Our robot finds its way with a magnetic sensor bar that reads a tape on the floor, and this part hangs the bar in a window of the steel floor plate. Datum is the plate's top at the window's centre, 38 mm above the ground. The bar is 136 mm long across the robot, 22 mm wide and 30 mm high, and weighs 110 g. Its underside must be 25 mm above the ground. On top it has two M4 threads 100 mm apart, and in the middle a cable boss 9 mm across.

The window is 148 × 32 mm. Round it the floor plate has four M4 nuts, 45 mm to each side and 28 mm ahead and behind. There is room for 40 mm behind the centre and 50 mm ahead. The fitter must be able to shift the bar by 3 mm sideways to centre it. Keep magnetic material away from it. 200 a year.

A steel bracket would lie directly on top of a bar that measures weak fields, so this one is aluminium, 5052-H32, which also folds without cracking. At 110 g the load is slight, and 1.52 mm sheet is enough. It is laser cut and left bare.

The bar's top comes 17 mm above the floor plate, so the sheet is folded to a hat: two feet on the plate, two webs and a flat crown whose underside is 17 mm up. The webs are 34.5 mm apart inside, clear of both the 22 mm bar and the edge of the window. The feet end 36 mm from the centre, inside the room behind.

The crown is 120 mm long, with two 4.5 mm holes for the bar and a 12 mm hole for its cable boss. In the feet, four slots let the whole bracket move 3 mm to each side, so the bar is centred without loosening it from its seat.

CAD program (build123d, mm):

```python
"""Sensor bracket."""

import math
from build123d import *

COVER_T = 0.76
SKIN_T = 1.21
STIFF_T = 1.52
FLOOR_T = 3.04
ARM_T = 4.76
BEND_R = {COVER_T: 0.8, SKIN_T: 1.2, STIFF_T: 1.6, FLOOR_T: 3.2, ARM_T: 5}
CLEAR = {3: 3.4, 4: 4.5, 5: 5.5, 6: 6.6, 8: 9}  # clearance holes
FLOOR_Z = 35
FLOOR_TOP = FLOOR_Z + FLOOR_T
TAPE_Z = 25
TAPE_BAR = (136, 22, 30)
TAPE_BOLTS = 100
BRACKET_BOLTS = (90, 56)


def folded(corners, t, radii=None):
    """The section of a sheet whose middle runs through the corners, folded at each with these inside radii."""
    points = [Vector(*c) for c in corners]
    ways = [(b - a).normalized() for a, b in zip(points, points[1:])]
    lefts = [Vector(-w.Y, w.X) for w in ways]
    with BuildSketch() as section:
        with BuildLine():
            for side in (t / 2, -t / 2):
                here = points[0] + lefts[0] * side
                for k, r in enumerate(radii or [BEND_R[t]] * (len(points) - 2)):
                    run = (r + t / 2) * math.tan(math.radians(ways[k].get_angle(ways[k + 1])) / 2)
                    start = points[k + 1] - ways[k] * run + lefts[k] * side
                    if (start - here).length > 1e-6:
                        Line(here, start)
                    here = points[k + 1] + ways[k + 1] * run + lefts[k + 1] * side
                    TangentArc(start, here, tangent=ways[k])
                Line(here, points[-1] + lefts[-1] * side)
            for k in (0, -1):
                Line(points[k] + lefts[k] * t / 2, points[k] - lefts[k] * t / 2)
        make_face()
    return section.sketch


# Aluminium, to keep steel away from the magnetic bar; slots centre it on the tape
t = STIFF_T
y, top, foot = TAPE_BAR[1] / 2 + 7, TAPE_Z + TAPE_BAR[2] - FLOOR_TOP + t / 2, BRACKET_BOLTS[1] / 2 + 8
with BuildPart() as bracket:
    extrude(Plane.YZ * folded([(-foot, t / 2), (-y, t / 2), (-y, top), (y, top), (y, t / 2), (foot, t / 2)], t), TAPE_BOLTS / 2 + 10, both=True)
    with BuildSketch():
        with GridLocations(*BRACKET_BOLTS, 2, 2):
            SlotCenterToCenter(6, CLEAR[4])
        with GridLocations(TAPE_BOLTS, 0, 2, 1):
            Circle(CLEAR[4] / 2)
        Circle(6)
    extrude(amount=2 * top, mode=Mode.SUBTRACT)

result = bracket.part
```
